A child switches the toy quadcopter on and off with a fingertip on top of its dome. This part passes the push to a latching switch on the circuit board, and must neither fall out nor hold the switch down.

Measure up from the board's top face, on the switch's axis. The switch body is 5.8 mm square and 7 high. Its 2.8 mm square stem ends at 10.0 when out, travels 2.0, and stays 1.3 in while on. The dome has an 11.0 mm hole; the ring round it has its lower face at 9.6 and is 12.8 across. The dome's outer face is at 12.3 and the button should lie about level with it, so that it is not pressed by accident. Height errors between board and dome add up to about 0.3 mm.

Assume a push of 20 N. The colour should stand out.

The button is a shallow cup, open downward, injection moulded in orange ABS. Its 10.6 mm body leaves 0.2 mm a side in the hole, and a flange 12.4 mm across keeps it in the dome.

The flange stops 0.4 mm below the ring. That is more than the 0.3 mm of height error, so a tight dome cannot press the switch.

At full travel the skirt goes 1 mm down past the top of the switch body. The body's corners reach 4.1 mm from the axis, so the skirt's bore is 8.8 mm and clears them by 0.3 mm. A small boss under the roof meets the stem; 20 N on its 1.8 mm end is 8 MPa.

The top ends at 12.5 mm, 0.2 mm above the dome, with its edge rounded by 0.5 mm. The mould parts under the flange, where the gate mark is hidden.

The part in CadQuery (millimetres):

```python
"""Power button, upright on the switch's axis. Heights are above the floor that the craft stands on; the board's top face is at 21.3."""

import cadquery as cq

BOARD_Z = 20.5
BOARD_T = 0.8
BOARD_TOP = BOARD_Z + BOARD_T
SWITCH_OUT = 10  # stem's top above the board when out
BUTTON_D, BUTTON_T, BUTTON_TOP, BUTTON_FLANGE = 10.6, 1.2, 33.8, 30.5  # level with the dome, so that only a fingertip takes it through its travel
BUTTON_BORE = 8.8  # the skirt goes down past the switch's corners with room all round

r, roof, rim = BUTTON_D / 2, BUTTON_TOP - BUTTON_T, BUTTON_FLANGE - BUTTON_T
button = (
    cq.Workplane("XZ")
    .polyline([
        (0, BOARD_TOP + SWITCH_OUT), (0.9, BOARD_TOP + SWITCH_OUT), (0.95, roof), (BUTTON_BORE / 2 - 0.05, roof), (BUTTON_BORE / 2, rim),
        (r + 0.9, rim), (r + 0.9, BUTTON_FLANGE), (r, BUTTON_FLANGE), (r - 0.05, BUTTON_TOP), (0, BUTTON_TOP),
    ])
    .close()
    .revolve(360, (0, 0), (0, 1))
    .faces(">Z").edges().fillet(0.5)
)

result = button
```
